- Keeps a cart's battery from sliding on its shelf; two straps hold it down.
- Battery: 180 x 76 mm, 145 mm high, 3.5 kg, in a soft plastic sleeve with edges rounded to 4 mm. It stands on four rubber feet, 14 mm across and 6 mm high, stuck to the cradle.
- Shelf: flat steel, with M4 threads at 120 x 44 mm, centred under the battery.
- Straps: 25 mm wide and 1.5 mm thick. They pass down both long sides, outside the cradle, into slots whose outer edges are 85.5 mm apart.
- Motion: starts, stops and floor joints at 0.3 m/s.
- Dry, inside a closed cabinet, out of sight.
- One per cart, 400 a year.

A shallow tray does this with one sheet: laser-cut 1.21 mm galvanised steel with four rims folded up. The corners stay open, as nothing has to be watertight, and this saves welding and paint.

It measures 184 x 80 mm outside, which leaves 0.8 mm round the battery, enough to drop it in without letting it wander. On the long sides, the slots' outer edges are 2.75 mm from the cradle, so the 1.5 mm straps run straight down past it.

The rims are 20 mm high. The feet lift the battery to 7.2 mm above the shelf, so the rims' flat faces still hold its lowest 12.5 mm, well above the rounded edge.

The rims' top edges are rounded to at least 0.3 mm, on both faces and at their ends. With 0.8 mm on each side, the soft sleeve can shift 1.6 mm from rim to rim and bear on these edges at each start and stop. The laser alone would leave them square and sharp, and a cut sleeve bares a lithium battery to steel. The flat blank goes through an edge-rounding machine before it is folded, which deburrs all its other edges too. The rounding also spares the straps.

Four 4.5 mm holes match the shelf's threads. The screw heads are 2.2 mm high and lie under the battery, where the 6 mm feet keep its sleeve off them.

CAD program (FreeCAD, mm):

```python
"""Battery cradle."""

import math

import FreeCAD as App
import Part
from FreeCAD import Vector

T_LIGHT = 1.21
CLEAR = {3: 3.4, 4: 4.5, 5: 5.5, 6: 6.6, 10: 10.5}  # clearance holes, by screw size
CRADLE_L, CRADLE_W, CRADLE_H, CRADLE_SCREWS = 184, 80, 20, (120, 44)
RIM_ROUND = 0.3  # at least, where the battery's sleeve and the straps bear; all other edges are deburred
UP = Vector(0, 0, 1)
BOTH = (-1, 1)


def flange(reach, length, height, t):
    """A square bend and its flange, along y. reach: from the middle of the pan to the flange's outer face, on +x."""
    y = -length / 2
    x = reach - 2 * t  # the bend's axis is at x, 2 * t
    c = math.sqrt(0.5)

    def arc(start, r, end):
        return Part.Arc(start, Vector(x + r * c, y, 2 * t - r * c), end).toShape()

    outer_low, outer_bend = Vector(x, y, 0), Vector(reach, y, 2 * t)
    outer_top, inner_top = Vector(reach, y, height), Vector(reach - t, y, height)
    inner_bend, inner_low = Vector(reach - t, y, 2 * t), Vector(x, y, t)
    profile = Part.Wire([
        arc(outer_low, 2 * t, outer_bend),
        Part.LineSegment(outer_bend, outer_top).toShape(),
        Part.LineSegment(outer_top, inner_top).toShape(),
        Part.LineSegment(inner_top, inner_bend).toShape(),
        arc(inner_bend, t, inner_low),
        Part.LineSegment(inner_low, outer_low).toShape(),
    ])
    return Part.Face(profile).extrude(Vector(0, length, 0))


def pan(width, length, height, t):
    """Four flanges round a floor, with open corners. It stands on z = 0."""
    floor_x, floor_y = width - 4 * t, length - 4 * t
    floor = Part.makeBox(floor_x, floor_y, t, Vector(-floor_x / 2, -floor_y / 2, 0))
    side = flange(width / 2, floor_y, height, t)
    end = flange(length / 2, floor_x, height, t)
    flanges = []
    for s in BOTH:
        flanges.append(end.rotated(Vector(), UP, s * 90))
        flanges.append(side.rotated(Vector(), UP, 90 - s * 90))
    return floor.multiFuse(flanges).removeSplitter()


cradle = pan(CRADLE_L, CRADLE_W, CRADLE_H, T_LIGHT)

# the rims' top edges, on both faces and at their ends
rims = [e for e in cradle.Edges if e.CenterOfMass.z > CRADLE_H - 0.001]
cradle = cradle.makeFillet(RIM_ROUND, rims)

holes = [
    Part.makeCylinder(CLEAR[4] / 2, T_LIGHT + 2, Vector(i * CRADLE_SCREWS[0] / 2, j * CRADLE_SCREWS[1] / 2, -1))
    for i in BOTH
    for j in BOTH
]
cradle = cradle.cut(holes)

result = cradle
Part.show(result)
```
